- Clamps the outer rings of a bearing pair on a ball screw.
- The rings are 28 mm outside and 17.6 mm inside, and stand 0.4 mm proud of their housing.
- The housing has four M3 threads, 13 mm from the axis both ways.
- All this lies at the bottom of a round bore of 50 mm diameter.
- A locknut turns with the screw in the middle: 16.5 mm across for its first 3.5 mm, then a hexagon of 17 mm, which a spanner must reach.
- The screw pulls outward with up to 1,025 N.
- One per machine, 150 a year, indoors.

The spanner sets the thickness: the locknut's hexagon starts 3.5 mm out, so a 3.04 mm sheet leaves it free. Nothing here needs machining, and a laser-cut plate in 5052, tumbled and anodised, will do.

The plate is 36 mm square. With sharp corners it would measure 25.5 mm from centre to corner and not enter the 50 mm bore. With 4 mm radii it is 23.8 mm, which leaves 1.2 mm.

The central hole is 23 mm. It clears the hexagon's corners, at 19.6 mm, and still covers 2.5 mm of the outer ring all round without touching the inner one.

An outward pull puts 256 N on each M3. The plate is weakest across its middle, where the hole leaves two strips of 6.5 mm. On each side of that line two screws pull 13 mm out, and the ring's edge bears 9.9 mm out: 512 x 3.1 / (13 x 3.04² / 6) is about 79 MPa, and 5052-H32 yields at about 193 MPa.

Clamping bends the plate in the same way. The usual 1 N·m on an M3 would put some 1,670 N on each screw and over 500 MPa in the plate, and bend it for good. The screws must therefore be tightened to only 0.25 N·m, with thread-locker: about 420 N each, and 130 MPa. Together they then clamp with more than the 1,025 N pull, which mostly eases the stiff rings on their seat and adds little to the plate's stress. Because the rings stand proud, the plate presses on them and not on the housing.

The model, in OpenSCAD:

```openscad
// X bearing cap.

$fn = 96;

eps = 0.01;

PLATE = 3.04;
CLEAR = 3.4;  // M3

throat = 23;
cap = [36, 36];
cap_radius = 4;
cap_holes = [for (x = [-13, 13], z = [-13, 13]) [x, z]];


module pad(size, radius) {
    offset(r = radius)
        square([size[0] - 2 * radius, size[1] - 2 * radius], center = true);
}


module drilled(d, depth) {
    translate([0, 0, -eps])
        cylinder(d = d, h = depth + 2 * eps);
}


rotate([-90, 0, 0])
    difference() {
        linear_extrude(height = PLATE)
            pad(cap, cap_radius);

        drilled(throat, PLATE);

        // for M3 at only 0.25 N m, with thread-locker: the usual 1 N m bends the plate
        for (p = cap_holes)
            translate(p)
                drilled(CLEAR, PLATE);
    }
```
